- Plain bearing for a toy quadcopter's rotor shaft; two carry each of the four rotors, so 800,000 a year.
- Shaft: stainless steel, 2.5 mm, up to 8,000 rpm, greased once for life.
- Housing: a nylon tower with a 3.55 mm hole, 1.9 mm deep at full size. Datum: the tower's end face. The tower is 4.8 mm across there.
- At one end of the tower a gear hub, 4.6 mm across, turns 0.5 mm from that face. On three of the rotors the lift, up to 0.6 N, pushes it onto the bearing, and it needs 0.1 mm of free play before it touches. The fourth rotor hangs upside down: its lift pushes the shaft the other way, by up to 0.15 mm, onto a stop under the shaft's head.
- At the other end the propeller's hub passes 1.0 mm from the face and must not touch in normal running.
- The same piece fits both ends.

At 8,000 rpm the shaft's surface moves at π x 2.5 x 8,000 / 60,000 = 1.05 m/s under a light load, which greased brass bears well. Free-cutting C360 suits bar turning, and bore and seat come out true to each other in one chucking.

The bore is 2.55 mm, for 0.05 mm of running clearance. The outside is 3.6 mm, a 0.05 mm press in the tower, and the barrel is 1.8 mm long, just short of the seat's depth. A lead-in of 0.2 x 0.3 mm starts it straight. But nylon creeps: a smooth press slackens, and the bush could then turn in the tower or work out of it. So the barrel has a fine straight knurl, 3.6 mm over its 28 crests, for the nylon to creep into. The crests stand (3.6 - 3.55) / 2 = 0.025 mm into the wall over 1.2 mm of length, so their flanks bear on 28 x 0.025 x 1.2 = 0.84 mm². With a friction of 0.2 the gear hub drags at the flange with 0.6 x 0.2 = 0.12 N, which is only 0.14 MPa there. Between knurl and flange a plain neck, 3.2 mm across and 0.3 mm long, gives the knurling wheel room, and the nylon closes in behind the crests and keeps the bush from working out. The knurl is rolled while the bar is still solid, so that it doesn't squeeze the bore.

A flange, 4.4 mm across and 0.4 mm thick, stops the bush on the tower and takes the gear hub's thrust. It leaves the 0.1 mm of play at the gear and 0.6 mm at the propeller, of which the hanging rotor keeps at least 0.6 - 0.15 = 0.45 mm. The thrust face has π/4 x (4.4² - 2.55²) = 10 mm², so 0.6 N makes only 0.06 MPa.

The model, in FreeCAD:

```python
"""Bush. z = 0 is the face of the flange that sits on the tower."""

import FreeCAD as App
import Part
from FreeCAD import Vector

BUSH_D = 3.6
BUSH_BORE = 2.55
BUSH_L = 1.8
FLANGE_D = 4.4
FLANGE_T = 0.4
BUSH_LEAD = (0.2, 0.3)  # the lead-in, across and along
KNURLS, KNURL_DEPTH = 28, 0.15  # straight grooves of 90 degrees, at a pitch of 0.4; BUSH_D is over the crests
NECK_D, NECK_L = 3.2, 0.3  # plain, between the knurl and the flange

profile = [(BUSH_BORE / 2, -BUSH_L), (BUSH_D / 2 - BUSH_LEAD[0], -BUSH_L), (BUSH_D / 2, BUSH_LEAD[1] - BUSH_L),
           (BUSH_D / 2, -NECK_L), (NECK_D / 2, -NECK_L), (NECK_D / 2, 0), (FLANGE_D / 2, 0), (FLANGE_D / 2, FLANGE_T),
           (BUSH_BORE / 2, FLANGE_T)]
points = [Vector(x, 0, z) for x, z in profile]
bush = Part.Face(Part.makePolygon(points + points[:1])).revolve(Vector(0, 0, 0), Vector(0, 0, 1), 360)

# the knurl's grooves run out into the neck
corners = [Vector(BUSH_D / 2 + x, y, -BUSH_L)
           for x, y in ((KNURL_DEPTH, 0), (0, KNURL_DEPTH), (-KNURL_DEPTH, 0), (0, -KNURL_DEPTH))]
groove = Part.Face(Part.makePolygon(corners + corners[:1])).extrude(Vector(0, 0, BUSH_L - NECK_L / 2))
bush = bush.cut([groove.rotated(Vector(0, 0, 0), Vector(0, 0, 1), i * 360 / KNURLS) for i in range(KNURLS)])

result = bush
Part.show(result)
```
